- Lower body of an indoor lantern that stands on it or hangs. Heights are from the table, positions from the upright axis.
- A base plate closes it below: rim 113.2 mm across, its top face 2.2 mm up.
- Two level side tubes enter left and right, centred 39 mm up. Each is 14.2 mm high and 12 mm deep, or 14.8 mm over its ribs.
- A collar with a 44.2 mm bore sits centrally on top, its foot 48.9 mm up.
- A filler neck has a 15.8 mm spigot and 21.4 mm flange. Its seat is centred 38 mm forward and 37 mm up, leaning 17° forward. Fingers must reach its 27.3 mm cap.
- A loop of 2 mm wire passes through the top and swings to 19 mm forward. Two 1.1 mm leads pass beside it.
- A key lies radially, 38° forward of right, its axis 54 mm up. Its 4 mm head spans 11 to 12.5 mm from the axis.
- Hanging load: 20 N, shared by the tubes.
- 50,000 a year.

The tank joins nearly everything, so I make it one shell of 0.4 mm DC01, drawn, restruck and pierced. Its wall is 100.6 mm across and flares to a 114 mm foot. The foot's edge is rolled under the base plate's rim, which closes the tank without screws.

A 44.0 mm boss on top locates the collar with 0.1 mm clearance all round. The hole in the boss is 19.5 × 36.5 mm and reaches 19.5 mm forward for the swinging loop. A separate 4.3 × 1.8 mm window lets the key's head turn.

The tube ports get lips that stand 1 mm proud. They give the tack welds more land than a bare 0.4 mm edge.

The filler's seat is sunk into the shoulder. Its cone widens from 24.8 mm and runs out in the shoulder: toward the collar it is highest, 7 mm above the seat, and there it has opened to 33 mm. The cap's grip starts 7.9 mm above the seat, so fingers reach it from the front and the sides.

CAD program (FreeCAD, mm):

```python
"""Tank."""

import math

import FreeCAD as App
import Part
from FreeCAD import Vector

T = 0.4
PLAY = 0.3  # in painted joints
TANK_TOP = 48.5
BOSS_TOP = 53
FOOT_R, TANK_R, COLLAR_R, BEAD = 57, 50.3, 22.5, 2.6
BOSS_R = COLLAR_R - T - 0.1  # the collar slips over the boss and stands on its fillet
DOME = [(0, BOSS_TOP, 0), (BOSS_R, BOSS_TOP, 3 * T), (BOSS_R, TANK_TOP, 2 * T), (26.5, TANK_TOP, 8), (39, 43, 28), (47.5, 34.5, 1.5), (TANK_R, 33, 2.5), (TANK_R, 20, 0)]
FOOT = [DOME[-1], (TANK_R, 12.5, 2), (55, 8.5, 6), (55.2, BEAD, 0.5), (FOOT_R, BEAD, 1.2), (FOOT_R, 0, 1.2), (54.5, 0, 0)]
TANK_HOLE = [(4.5, 0, 0), (4.5, 17, 3), (-15, 17, 13), (-15, -19.5, 14), (4.5, -19.5, 3)]  # passes the wire loop and the leads
FILLER = App.Placement(Vector(0, -38, 37), App.Rotation(Vector(1, 0, 0), 17))
SEAT = [(0, 0, 0), (12.4, 0, 1.2), (20.5, 14, 0)]
SEAT_HOLE = 16
KEY_TURN = -38
KEY_FROM = 11
KEY_HEAD = 4
KEY_HEAD_H = 1.5
TUBE_LOW = 39
PORT_HALF = [(0, 7.8, 0), (0.9, 7.2, 0.5), (6.1, 6.6, 2.1), (6.1, 2.95, 0.9), (7.5, 1.45, 1.6), (7.5, -1.45, 1.6), (6.1, -2.95, 0.9), (6.1, -6.6, 2.1), (0.9, -7.2, 0.5)]  # (y, z) of the hole for a tube's end
PORT, PORT_LIP = PORT_HALF + [(-y, -z, r) for y, z, r in PORT_HALF], 1

X, Y, Z = Vector(1, 0, 0), Vector(0, 1, 0), Vector(0, 0, 1)


def shifted(rows, d):
    """The rows moved d to their right."""
    ways = [(Vector(*b[:2]) - Vector(*a[:2])).normalize() for a, b in zip(rows, rows[1:])]
    moved = []
    for (x, y, r), u, v in zip(rows, ways[:1] + ways, ways + ways[-1:]):
        mitre = (u + v) * (d / (1 + u.dot(v)))
        moved.append((x + mitre.y, y - mitre.x, r and max(r + d * math.copysign(1, u.cross(v).z), 0)))
    return moved


def outline(rows, across=X, up=Y, origin=Vector(0, 0, 0)):
    """The closed face within rows of (x, y, radius), rounded at its corners; the first of them is a sharp corner."""
    points = [origin + across * x + up * y for x, y, _ in rows]
    end = points[0]
    edges = []
    for a, b, c, (_, _, r) in zip(points, points[1:], points[2:] + points[:1], rows[1:]):
        u, v = (b - a).normalize(), (c - b).normalize()
        half = u.getAngle(v) / 2 if r else 0
        reach = r * math.tan(half)
        start = b - u * reach
        edges.append(Part.makeLine(end, start))
        end = b + v * reach
        if reach:
            middle = b + (v - u).normalize() * (r / math.cos(half) - r)
            edges.append(Part.Arc(start, middle, end).toShape())
    edges.append(Part.makeLine(end, points[0]))
    return Part.Face(Part.Wire(edges))


def turned(rows):
    # the seam lies on the filler's side
    return outline(rows, -Y, Z).revolve(Vector(0, 0, 0), Z, 360)


def room(rows, inset=0):
    """What a shell encloses, down to the last of its rows."""
    *inner, (r, z, _) = shifted(rows, inset)
    return turned([*inner, (r, z, 0), (0, z, 0)])


def ports(z, grow=0):
    """The way of the two tubes through a wall."""
    section = outline(PORT, Y, Z, Vector(-FOOT_R, 0, z))
    if grow:
        section = section.makeOffset2D(grow)
    return section.extrude(X * (2 * FOOT_R))


def port_lips():
    """The lips that are turned out of the tank round the tubes' ends."""
    return room(DOME, -PORT_LIP).cut(room(DOME, T / 2)).common(ports(TUBE_LOW, T))


def dome(inset):
    """What the tank's upper part encloses, with the filler's seat sunk into it."""
    seat = room(SEAT, inset)
    seat.Placement = FILLER
    return room(DOME, inset).cut(seat)


key_window = Part.makeBox(
    KEY_HEAD_H + PLAY,
    KEY_HEAD + PLAY,
    1,
    Vector(KEY_FROM - PLAY / 2, -(KEY_HEAD + PLAY) / 2, BOSS_TOP - 1),
).rotated(Vector(0, 0, 0), Z, KEY_TURN)

tank_hole = outline(TANK_HOLE, origin=Vector(0, 0, BOSS_TOP)).extrude(-Z).removeSplitter()
seat_hole = Part.makeCylinder(SEAT_HOLE / 2, 1, FILLER.Base, FILLER.Rotation.multVec(-Z))

tank = (
    dome(0)
    .cut(dome(T))
    .fuse(turned(FOOT + shifted(FOOT, T)[::-1]))
    .removeSplitter()
    .fuse(port_lips())
    .cut(ports(TUBE_LOW))
    .cut(tank_hole)
    .cut(key_window)
    .cut(seat_hole)
)

result = tank
Part.show(result)
```
